Job: tie together the upper ends of two blade pivots on a folding drone propeller. The pivots lie 21 mm either side of the rotor axis. Each is a 4 mm shoulder screw with a 7 mm head, which clamps this part down on an 8 mm spacer, 6 mm long; 14 mm washers lie round the spacers. The shoulder is 10 mm long, and about 2 mm of it must still reach the lower plate.

At full speed each pivot pulls outward here with about 410 N. Below, four M3 screws on a 12 mm circle round the axis, two of them on the line of the pivots, hold the propeller to its motor. Their heads are 5.7 mm across. The propeller is balanced on the bench, so it must go on and off the motor without being taken apart. It spins at 5,800 rpm. We need 900 a year.

The shoulder screw settles the thickness: 10 mm, less the 6 mm spacer and 2 mm for the lower plate, leaves 2 mm.

To keep the balanced propeller whole, the motor screws have to pass through this plate. Two 6 mm holes clear the heads beside the line of the pivots. The other two heads pass through rounded openings of 12.8 x 11 mm, which also take weight out.

What is left must carry 410 N. The tightest place is across the middle, where 2 mm of metal remains outside each 6 mm hole. Those two bands alone have 2 x 2 x 2 = 8 mm², so about 51 MPa in plain tension. Bending round the openings adds to that, and 7075-T6 leaves room for it. The ends are rounded at 7 mm, to cover the washers, all but a sliver up to 1.7 mm wide that each opening bares on the inside, clear of the spacer.

It is milled from sheet, openings and all: a laser leaves fine cracks along the edges of 7075, and the pull of the blades at every flight would make them grow. The pivot holes are then drilled and reamed together in a jig, because their spacing must match the lower plate's, or the pivots lean.

The model, in FreeCAD:

```python
"""Yoke strap. The yoke's four screws pass through its openings, so the propeller goes on and off as a balanced unit."""

import math
import FreeCAD as App
import Part
from FreeCAD import Vector

PIVOT_D = 4
PROP_PCD = 12
BLADE_PIVOT = 21
STRAP_T = 2
YOKE_END = 7
YOKE_WAIST = 11


def turned(point, angle):
    c, s = math.cos(math.radians(angle)), math.sin(math.radians(angle))
    return (point[0] * c - point[1] * s, point[0] * s + point[1] * c)


def holes(points, d):
    return [Part.makeCylinder(d / 2, STRAP_T, Vector(x, y, 0)) for x, y in points]


PROP_HOLES = [turned((PROP_PCD / 2, 0), 90 * k) for k in range(4)]


def yoke_outline():
    x, y = turned((YOKE_END, 0), math.degrees(math.acos((YOKE_WAIST - YOKE_END) / BLADE_PIVOT)))
    a, b = (x * YOKE_WAIST / YOKE_END, y * YOKE_WAIST / YOKE_END), (BLADE_PIVOT + x, y)
    edges = []
    for s in (1, -1):
        a1, a2 = Vector(s * a[0], -s * a[1], 0), Vector(s * a[0], s * a[1], 0)
        b1, b2 = Vector(s * b[0], -s * b[1], 0), Vector(s * b[0], s * b[1], 0)
        edges += [
            Part.LineSegment(a1, b1).toShape(),
            Part.Arc(b1, Vector(s * (BLADE_PIVOT + YOKE_END), 0, 0), b2).toShape(),
            Part.LineSegment(b2, a2).toShape(),
            Part.Arc(a2, Vector(0, s * YOKE_WAIST, 0), Vector(-s * a[0], s * a[1], 0)).toShape(),
        ]
    return Part.Face(Part.Wire(edges))


strap = yoke_outline().extrude(Vector(0, 0, STRAP_T))

openings = holes([(-BLADE_PIVOT, 0), (BLADE_PIVOT, 0)], PIVOT_D)
openings += holes([(0, 0)], 3.5)
openings += holes(PROP_HOLES[1::2], 6)
for x in (-9.3, 9.3):
    window = Part.makeBox(12.8, 11, STRAP_T, Vector(x - 12.8 / 2, -11 / 2, 0))
    corners = [e for e in window.Edges if abs(e.Length - STRAP_T) < 1e-6]
    openings.append(window.makeFillet(5, corners))

result = strap.cut(openings)
Part.show(result)
```
